Each robot in our yearly 400 needs one of these: a long shaft that carries a motor's turning down the middle of a forearm. It passes 3.8 N m, 8.3 N m at peak, at up to 2,940 rpm, and a reduction of 70.5 follows it. It runs inside a tubular shaft 1,135 mm long; take that tube's rear end as the datum.

Needle bearings for a 12 mm shaft, with no inner rings, sit in the tube's two ends, 1,123 mm apart between their middles. A plain bush of 12.1 mm bore steadies it halfway. Behind the datum, from 1 to 21 mm, is a coupling hub with a 12 mm keyed bore. In front, a keyed mitre gear with a 12 mm press-fit bore occupies 1,136 to 1,160 mm. Keys are 4 x 4 x 14 mm.

Every neighbour is bored for a 12 mm shaft, so this one is one diameter from end to end. That lets me saw it from 12.7 mm C45 bar and grind it centreless, with no turning of a thin bar that would bend away from the tool. It is 1,179.5 mm long, enough to fill the coupling hub behind and carry the gear in front.

Peak torque causes only 25 MPa in the full section. Whirling is the real limit: over the full 1,123 mm a 12 mm shaft whirls at about 1,160 rpm. With the middle bush holding firmly, the half span would whirl at about 4,600, above the 2,940 it must run at.

Rated torque winds it up by about 1.5°, which the reduction turns into 0.02° at the tool. The needles run straight on the steel, so it is hardened there. A milled seat 2.5 mm deep near each end takes a round-ended key.

Each end has a 0.5 mm chamfer, turned with the bar gripped close behind it so that it can't bend away. A square sawn edge could nick the needles as it is pushed through them, and scrape the gear's bore.

CAD program (build123d, mm):

```python
"""Twist shaft, along z, which points forward to the gear. z = 0 is level with the elbow; the datum, the tube's rear end, lies at z = -161.5."""

from collections import namedtuple
from build123d import *

WRIST_REACH = 1120  # elbow to wrist centre, along the forearm
LEAD_IN = 0.5
PITCH = {3: 0.5, 4: 0.7, 5: 0.8, 6: 1, 8: 1.25, 10: 1.5, 12: 1.75, 16: 2, 20: 2.5}
TAP_DRILL = {3: 2.5, 4: 3.3, 5: 4.2, 6: 5, 8: 6.8, 10: 8.5, 12: 10.2, 16: 14, 20: 17.5}
KEYS = {12: (4, 4, 2.5), 19: (6, 6, 3.5), 25: (6, 4, 2.5), 35: (10, 8, 5), 38: (8, 5, 3)}  # by shaft: width, height, depth of seat; 12, 19 and 35 follow DIN 6885, 25 and 38 take smaller keys


def tap_drill(holes):
    return TAP_DRILL[holes.d] if holes.pitch == PITCH[holes.d] else holes.d - holes.pitch


def drill_depth(holes):
    """How deep the drill's full diameter goes."""
    if holes.kind == "tap":
        return holes.depth + (2.5 if holes.through else 3) * holes.pitch
    return holes.depth + (1 if holes.through else 1.5 if holes.kind == "ream" else 0)


def bore(*features):
    """Cuts holes into the part that is being built."""
    for holes in features:
        r, deep = holes.d / 2, drill_depth(holes)
        if holes.kind == "tap" and not holes.through:
            wall = [(r, 0), (r, -holes.depth), (tap_drill(holes) / 2, -holes.depth), (tap_drill(holes) / 2, -deep)]
        elif holes.sunk:
            wall = [(holes.sink / 2, 2), (holes.sink / 2, -holes.sunk), (r, -holes.sunk), (r, -deep)]
        elif holes.kind in ("seat", "ream"):
            wall = [(r + LEAD_IN, 0), (r, -LEAD_IN), (r, -deep)]
        elif holes.kind == "edge":
            wall = [(r + deep, 0), (r, -deep)]
        else:
            wall = [(r, 0), (r, -deep)]
        if holes.sink and not holes.sunk:
            wall[:1] = [(holes.sink / 2, 0), (r, r - holes.sink / 2)]
        tool = revolved([(0, wall[0][1]), *wall, (0, -deep)])
        with Locations(*holes.places):
            add(tool, mode=Mode.SUBTRACT)


def revolved(profile):
    """A solid of revolution about z, from (radius, z) corners."""
    with BuildPart() as part:
        with BuildSketch(Plane.XZ):
            Polygon(*profile, align=None)
        revolve(axis=Axis.Z)
    return part.part


def key_bar(shaft, middle, length, over=0):
    """A round-ended key in the +x side of a shaft along z; with over, the seat that is milled for it."""
    width, height, depth = KEYS[shaft]
    with BuildPart() as part:
        with BuildSketch(Plane.YZ.offset(shaft / 2 - depth)):
            with Locations((0, middle)):
                SlotOverall(length, width, rotation=90)
        extrude(amount=height + over)
    return part.part


GEAR_FACE = -145
GEAR_COVER_THICK = 18
MOTOR_FACE = GEAR_FACE - GEAR_COVER_THICK
BEND_START = MOTOR_FACE + 1.5
CROSS_BACK = 105
APEX = WRIST_REACH - CROSS_BACK
Shaft = namedtuple("Shaft", "d stock wall start end keys")  # keys: (middle, length)
TWIST_SHAFT = Shaft(12, 12.7, 0, BEND_START - 23, APEX - 20, [(BEND_START - 11, 14), (APEX - 30, 14)])


def keyed_shaft(shaft, *features, fit=0):
    with BuildPart() as part:
        with BuildSketch(Plane.XY.offset(shaft.start)):
            Circle((shaft.d + fit) / 2)
            if shaft.wall:
                Circle(shaft.stock / 2 - shaft.wall, mode=Mode.SUBTRACT)
        extrude(amount=shaft.end - shaft.start)
        if not shaft.wall:  # a solid shaft's ends must enter bearings and gears without harm
            chamfer(part.edges().filter_by(GeomType.CIRCLE), LEAD_IN)
        add([key_bar(shaft.d, *key) for key in shaft.keys], mode=Mode.SUBTRACT)
        bore(*features)
    return part.part


result = keyed_shaft(TWIST_SHAFT)
```
